- Covers the lift motor on top of a moving column against touch and splashes. It comes off upward for service.
- Datum: column's middle plane (x), front face of the motor mount's upright (y to the rear), top of the column's spine plate (z).
- Motor: 42.3 mm square, centred at y = 30.5 mm, from z = -25 mm up to z = 15 mm.
- Upright: x = ±40 mm, 6.5 mm thick, up to z = 9 mm, with M3 threads at x = ±33, z = 3.5 mm.
- A cover strip, x = ±15 mm and 1.5 mm thick, lies on the upright's face up to z = 7 mm.
- The side covers end at z = -0.3 mm. Their outer faces are at x = ±77.5 mm; the cap should be flush with them.
- The spine plate's back is at y = 54.5 mm. Behind the motor the plate has an open notch, x = ±48 mm, from z = -35 mm up to its top.
- Wiped with 70% ethanol. No load but its own weight.
- Quantity: 150 a year.

A motor that stands above the column has to be covered on five sides, and the cover must lift straight off. An upturned tray does both: 155 x 57.8 mm and 25 mm high, with a rear flange of 63 mm, folded from one 1.5 mm blank with four flanges. Inside, 8.5 mm stays free above the motor.

The front flange lies on the upright, in one plane with the strip. A notch of 30.6 x 7.3 mm makes room for the strip's end, with 0.3 mm of play round it. Two screws in this flange are enough, because the cap weighs only about 95 g (23,700 mm² x 1.5 mm x 2.68 g/cm³). The rear flange hangs 0.3 mm behind the spine's back plane, to slide freely over the spine. With 25 mm, like the other three, it would end at z = 0 and leave the spine's notch open, so that fingers and splashes could reach the lower 25 mm of the motor from behind. So it is 63 mm long and ends at z = -38 mm, 3 mm below the notch.

5052-H32 folds at a radius of one thickness. The corners are left unwelded, since only splashes and wiping reach them. Laser cutting and folding need no tool of their own at 150 a year, and the powder coat resists ethanol.

The model, in build123d:

```python
"""Column cap. The brief's datum lies at x = 0, y = 51.5, z = 613 here."""

from build123d import *

UP = (0, 0, 1)
LEFT = (-1, 0, 0)
RIGHT = (1, 0, 0)
FRONT = (0, -1, 0)
BACK = (0, 1, 0)
BOTH, CUT = (-1, 1), Mode.SUBTRACT
CLEARANCE = {3: 3.4, 4: 4.5, 5: 5.5, 6: 6.6}
CAP_HEAD = {3: 5.5, 4: 7, 5: 8.5, 6: 10}
SHEET = 1.5  # covers; bent at a radius of one thickness
COLUMN_HALF = 77.5
COLUMN_Y = 50
COLUMN_Z = (252, 638)
CAP_Z = 613
STRIP_HALF = 15
STRIP_TOP = 620
SPINE_Y = (97, 106)

class Screws:
    """Screws of one kind and size, and their places."""
    def __init__(self, kind, d, length, places):
        self.kind, self.d, self.length, self.places = kind, d, length, places


def on(point, way=UP, along=None):
    """A place at the point, with its z axis toward way and its x axis toward along."""
    return Location(Plane(point, x_dir=along or (BACK if way[0] else RIGHT), z_dir=way))


def screws(kind, d, length, way, points):
    """A set of screws or dowels: where their heads seat, and the side that they go in from."""
    return Screws(kind, d, length, [on(p, way) for p in points])


CAP_SCREWS = screws("Button screw", 3, 6, FRONT, [(s * 33, COLUMN_Y, 616.5) for s in BOTH])


def block(xs, ys, zs, mode=Mode.ADD, r=0, axis=Axis.Z):
    """A box between limits (one number: that far to both sides), its edges along the axis rounded to r."""
    limits = [sorted(v) if isinstance(v, (tuple, list)) else (-v, v) for v in (xs, ys, zs)]
    box = Solid.make_box(*[b - a for a, b in limits], Plane([a for a, _ in limits], RIGHT, UP))
    add(box.fillet(r, box.edges().filter_by(axis)) if r else box, mode=mode)


def rod(d, zs, places=(Pos(),), mode=Mode.ADD):
    """A cylinder between two heights at each place."""
    with Locations(*places), Locations((0, 0, sum(zs) / 2)):
        Cylinder(d / 2, abs(zs[1] - zs[0]), mode=mode)


def bore(d, zs, places=(Pos(),)):
    rod(d, zs, places, CUT)


def clear_for(*groups, sunk=0):
    """Clearance holes with their countersinks or counterbores, for heads that seat so deep."""
    for g in groups:
        bore(CLEARANCE[g.d], (-g.length, 0), g.places)
        if g.kind == "Sunk screw":
            with Locations(*g.places), Locations((0, 0, sunk)):
                Cone(0, 1.12 * g.d + sunk, 1.12 * g.d + sunk, align=(Align.CENTER, Align.CENTER, Align.MAX), mode=CUT)
        elif sunk:
            bore(CAP_HEAD[g.d] + 0.5, (0, sunk), g.places)


def folded(xs, ys, zs, base, flanges, t=SHEET):
    """A sheet on the base side of a box, with flanges folded onto other sides: {side: length}."""
    limits, k = [sorted(v) if isinstance(v, (tuple, list)) else [-v, v] for v in (xs, ys, zs)], [abs(c) for c in base].index(1)

    def inset(sides, by):
        return [[lo + by * any(s[i] < 0 for s in sides), hi - by * any(s[i] > 0 for s in sides)] for i, (lo, hi) in enumerate(limits)]

    def slab(box, side, start, end):
        i = [abs(c) for c in side].index(1)
        return [sorted(limits[i][side[i] > 0] - side[i] * v for v in (start, end)) if j == i else box[j] for j in range(3)]

    block(*slab(inset(flanges, 2 * t), base, 0, t))
    for side, length in flanges.items():
        block(*slab(slab(inset(flanges, t + 0.2), side, 0, t), base, 2 * t, length or limits[k][1] - limits[k][0]))
        bend, along = slab(slab(inset(flanges, 2 * t), side, 2 * t, 2 * t), base, 2 * t, 2 * t), Vector(base).cross(Vector(side))
        start, width = Vector(*[v[c < 0] for v, c in zip(bend, along)]), max(b - a for a, b in bend)
        outer, inner = [Solid.make_cylinder(r, width, Plane(start, base, along), 90) for r in (2 * t, t)]
        add(outer - inner)


with BuildPart() as cap:
    # the rear flange slides over the spine with 0.3 of play, and ends 3 below the spine's notch
    folded(COLUMN_HALF, (COLUMN_Y, SPINE_Y[1] + 0.3 + SHEET), (CAP_Z, COLUMN_Z[1]), UP, {LEFT: 0, RIGHT: 0, FRONT: 0, BACK: 63})
    block(STRIP_HALF + 0.3, (COLUMN_Y, COLUMN_Y + SHEET), (CAP_Z, STRIP_TOP + 0.3), CUT)
    clear_for(CAP_SCREWS)

result = cap.part
```
